A pick that strays while strumming a zither can hit the row of thin chord bars sideways and jam them. Put a fixed barrier beside the last bar: allow 20 N sideways at its middle.

It drops into the two end holders that also guide the bars. Measure from the centre of each holder's last divider, which is up to 1.4 mm thick and tops out 31 mm above the soundboard. On both sides of it is an open cell, from 0.7 to 4.0 mm out. The holders' back walls are 293 mm apart, and their open fronts 279 mm. A screwed lid with soft felt comes down to 32 mm above the board.

The nearest bar's face is 5.5 mm from the divider's centre. Strings pass below, with tops up to 13.5 mm above the board. No tools or screws of its own, please. 2,000 a year.

Sideways stiffness is the task, and width buys it. A channel that straddles the divider uses both cells: 7.7 mm wide, 10 mm high, with 1.4 mm walls. Its second moment sideways is about 296 mm⁴, so 20 N at mid-span bends it 20 × 280³/(48 × 69,000 × 296) = 0.45 mm. An open channel also twists. A blow on its lower edge acts 13.5 mm below the shear centre, which lies above the web; with a torsion constant of 23 mm⁴ the twist is 10 × 13.5 × 140/(26,000 × 23) = 0.032 rad, or another 0.43 mm at that edge. With about 0.3 mm of play in the cells the edge moves 1.2 mm in all, and still stays clear of the nearest bar, 1.7 mm away.

The web rests on the dividers and its top comes to 32.4 mm, so the lid's felt is squeezed 0.4 mm and holds it without rattling. The underside is at 22.4 mm, nearly 9 mm above the strings.

One constant section suits extrusion in aluminium 6063-T6. The lengths are sawn to 292 mm, which leaves 0.5 mm at each end, and anodised. Outer corners are R0.4, so a pick or knuckle slides off.

The part in OpenSCAD (millimetres):

```openscad
// Guard. A channel that straddles the last divider and takes the pick's blows.
//
// z = 0 is the divider's top, 31 mm above the soundboard; x = 0 is the divider's centre.

$fn = 96;

BAR_PITCH = 4.7;
BAR_W = 3;
BAR_L = 292;
BAR_H = 10;
GUARD_W = BAR_PITCH + BAR_W;
GUARD_WALL = 1.4;
GUARD_R = 0.4;

module channel() {
    translate([0, -BAR_H / 2])
        square([GUARD_W - 2 * GUARD_WALL, BAR_H], center = true);
}

rotate([90, 0, 0])
    linear_extrude(height = BAR_L, center = true)
        difference() {
            translate([0, GUARD_WALL - BAR_H / 2])
                offset(r = GUARD_R)
                    offset(delta = -GUARD_R)
                        square([GUARD_W, BAR_H], center = true);
            channel();
        }
```
